Presses a copper contact strip onto a busbar, in an adapter rated 32 A.

- Sits between a flat plastic cover and the hollow back of the contact's crown (inside radius 4 mm). The space is 10.65 mm with no bar, 9.65 with a bar in place and 9.5 at the extreme.
- Force on the bar: 35 to 50 N over the last two, so that a short circuit does not lift the contact.
- The lane is 9 mm wide, with guides that narrow it to 6.9, and the copper is 6.5. Measured from the crown, the cover gives support up to 16.5 mm above; a stop stands 30.6 below.
- It is dropped in loose before the cover closes, and must stay in place by its shape.
- It carries no current, but gets warm with the copper.
- Needed: 150,000 a year, three per adapter.

The force may change little while the gap changes, so the spring should be as soft as the lane allows. There are only 16.5 mm above the crown but 30 mm below it, which suggests a bow with unequal legs.

The upper foot bears 14.2 mm from the crown and the lower one 28.3 mm. As a flat beam, the same strip with two 14.2 mm legs would be about 2.7 times stiffer.

The strip is 301 stainless, 0.7 × 6.5 mm, as wide as the copper. At an estimated 42 N the crown sees 42 × 14.2 × 28.3 / 42.5 = 397 N·mm, and 397 / 0.53 mm³ is 750 MPa. That suits hard-rolled spring strip.

It is stamped and formed 0.75 mm higher than it sits with no bar, so it is already loaded before a bar arrives. As a flat beam its rate would be 3 × 190,000 × 0.186 × 42.5 / (14.2² × 28.3²) = 28 N/mm; the sloping legs are longer and bring it down to about 24. So 1.75 mm of travel gives 42 N on the bar, and 1.9 mm gives 46 N at the extreme. The 2.8 mm bend at the top nests in the crown's hollow and centres the spring. Flat feet, 1.5 mm long, slide on the cover without digging in.

The part in FreeCAD (millimetres):

```python
"""Contact spring, drawn as it sits with no bar, 10.65 mm high. It is formed 0.75 mm higher."""

import FreeCAD as App
import Part
from FreeCAD import Vector
from math import cos, radians, sin

SEAM = 23
BACK = 34
BAR_FACE = BACK + 0.15
STRAP_W = 6.5
STRAP_T = 1.5
LIFT = 1
CROWN_Y = BAR_FACE + LIFT
LEAF_T, LEAF_R, LEAF_FOOT, LEAF_STEEP, LEAF_FLAT, LEAF_NOSE = 0.7, 2.8, 1.5, 40, 15, 4.5  # 42 N on the bar


def direction(angle):
    """The unit vector at an angle in the y-z plane, from y towards z."""
    return Vector(0, cos(radians(angle)), sin(radians(angle)))


def bent_strip(start, heading, legs, thickness, width):
    """A strip bent in the y-z plane. legs: (flat length, bend angle, inside radius) along its middle."""
    at = Vector(-width / 2, *start)
    left, right = [], []
    sides = ((left, thickness / 2), (right, -thickness / 2))
    first = [at + direction(heading + 90) * offset for _, offset in sides]
    for flat, angle, radius in legs:
        end = at + direction(heading) * flat
        for edges, offset in sides:
            across = direction(heading + 90) * offset
            edges.append(Part.LineSegment(at + across, end + across).toShape())
        at = end
        if angle:
            # Signed distance from the middle line to the bend's centre, positive to the left
            reach = (radius + thickness / 2) * (1 if angle > 0 else -1)
            centre = at + direction(heading + 90) * reach
            for edges, offset in sides:
                points = [centre + direction(heading + 90 + a) * (offset - reach) for a in (0, angle / 2, angle)]
                edges.append(Part.Arc(*points).toShape())
            heading += angle
            at = centre - direction(heading + 90) * reach
    last = [at + direction(heading + 90) * offset for _, offset in sides]
    start_edge = Part.LineSegment(*first).toShape()
    end_edge = Part.LineSegment(*last).toShape()
    profile = Part.Wire(left + [end_edge] + right[::-1] + [start_edge])
    return Part.Face(profile).extrude(Vector(width, 0, 0))


def leaf_path():
    """A bow from the cover's back into the contact's crown. Its lower leg is long, to keep it soft."""
    high, steep, flat = CROWN_Y - STRAP_T - SEAM - LEAF_T, radians(LEAF_STEEP), radians(LEAF_FLAT)
    radii = 2 * LEAF_R + LEAF_T
    short = (high - radii * (1 - cos(steep))) / sin(steep)
    long = (short - LEAF_NOSE) * sin(steep) / sin(flat)
    legs = [(LEAF_FOOT, LEAF_STEEP, LEAF_R), (short, -2 * LEAF_STEEP, LEAF_R), (LEAF_NOSE, LEAF_STEEP - LEAF_FLAT, LEAF_R), (long, LEAF_FLAT, LEAF_R), (LEAF_FOOT, 0, 0)]
    return (LEAF_T / 2, LEAF_FOOT + radii * sin(steep) + short * cos(steep)), -90, legs


leaf = bent_strip(*leaf_path(), LEAF_T, STRAP_W)

result = leaf
Part.show(result)
```
